The front door of the column is locked by a flat steel bar that slides up and down inside the right corner post. Three identical supports carry it; design one.

Measured from the post's inner side face, which is 2 mm stainless 304, the bar lies 52 to 55 mm away. It is 3 mm thick and has upright slots 8.2 mm wide for the supports. It travels 22.6 mm and must slide without binding. It goes on last, from the free end, and is then kept on by an M5 x 10 screw with a washer 15 across and 1 thick.

The handle takes 3 N m, an estimate. Its crank has 11.3 mm of lever at the end of its turn: 3,000 / 11.3 = 265 N along the bar. Hooks with ramps of 4 in 10 turn this into at most 660 N across the bar. Design each support for all of that, since one hook may grip first.

The outside of the post must stay unbroken at these points. 3,000 a year.

The outside of the post may not be pierced, so the guide is a pillar on a pad, welded in from the inside. The pillar is turned from stainless 304 bar, the post's own alloy, and the pad is cut from 6 mm sheet of the same.

The body is 16 mm across and 45.7 long. The bar pushes sideways 47.5 mm from its weld to the pad: 660 x 47.5 = 31,400 N mm. On a section of 402 mm³ that is 78 N/mm². A plain 8 mm pin has 50 mm³ and would see about 630 N/mm², far above the yield point of about 205.

The post's wall is too weak to carry the body by itself. At the wall the push has 53.5 mm of lever: 660 x 53.5 = 35,300 N mm. The post's side is 50 mm wide, and the body's edge lies 23 from the rear fold, so the wall beside a weld there would take 35,300 / 50 x 23 = 16,200 N mm. Even if 60 mm of its height shared that, the 2 mm sheet has 40 mm³ and would see about 400 N/mm², twice its yield point. So the body stands on a pad 45 wide, 60 high and 6 thick, its back edges chamfered 2 to clear the folds. The pad fills the post's inside width of 46 and is welded along its two upright edges to the post's front and rear sides. It has 360 mm³ and sees 45 N/mm²; the two sides take the moment as a pair of forces, 35,300 / 46 = 770 N each, along their own planes, so the wall between them is spared it.

The body is welded to the pad all round before the pad goes into the post. It stands 6 mm off the pad's middle, toward the post's front, and leaves only 9 mm beside it there. The pad's front edge is therefore welded above and below the body, 22 mm each, where a torch can reach.

At the free end the pillar steps down to a neck 8 across and 3.6 long. In the 8.2 slot the neck has 0.2 mm of play, and the 3 mm bar has 0.6 between shoulder and washer. Because the washer seats on the neck's end, tightening the screw can't clamp the bar.

The shoulder overlaps the slot by 3.9 mm on each side. The M5 thread is 12 deep, and the screw uses 9.

CAD program (CadQuery, mm):

```python
"""Bar guide on its pad. z = 0 is its free end; the post's inner face lies at z = -55.3. x runs to the post's rear side."""

from math import radians, tan
import cadquery as cq

TAP_DRILL = {3: 2.5, 5: 4.2, 12: 10.2}
HALF = 357
SKIN = 2
THICK = 3
GUIDE_D, GUIDE_NECK, GUIDE_THREAD = 16, (8, THICK + 0.6), (5, 12, 15)
LOCK_BAR_X = 300
GUIDE_LONG = HALF - SKIN - LOCK_BAR_X + 0.3  # with the pad
POST, GUIDE_Y = 50, 19  # the post's side, and the guide's place on it from the front
PAD_WIDE, PAD_HIGH, PAD_T, PAD_CHAMFER = 45, 60, 6, 2  # it leads the bar's push into the post's front and rear sides


def tap(d, depth, drilled):
    """Blind holes that end in the drill's point."""
    r, core = d / 2, TAP_DRILL[d] / 2
    return (
        cq.Workplane("XZ")
        .polyline([
            (0, 0),
            (r, 0),
            (r, -depth),
            (core, -depth),
            (core, -drilled),
            (0, -drilled - core / tan(radians(59))),
        ])
        .close()
        .revolve(360, (0, 0, 0), (0, 1, 0))
    )


neck_d, neck_long = GUIDE_NECK

pad = (
    cq.Workplane("XY", origin=(POST / 2 - GUIDE_Y, 0, -GUIDE_LONG))
    .rect(PAD_WIDE, PAD_HIGH)
    .extrude(PAD_T)
    .faces("<Z")
    .edges("|Y")
    .chamfer(PAD_CHAMFER)  # clears the post's folds
)

guide = (
    cq.Workplane("XY", origin=(0, 0, PAD_T - GUIDE_LONG))
    .circle(GUIDE_D / 2)
    .extrude(GUIDE_LONG - PAD_T - neck_long)
    .union(pad)
    .union(cq.Workplane("XY").circle(neck_d / 2).extrude(-neck_long))
    .cut(tap(*GUIDE_THREAD))
)

result = guide
```
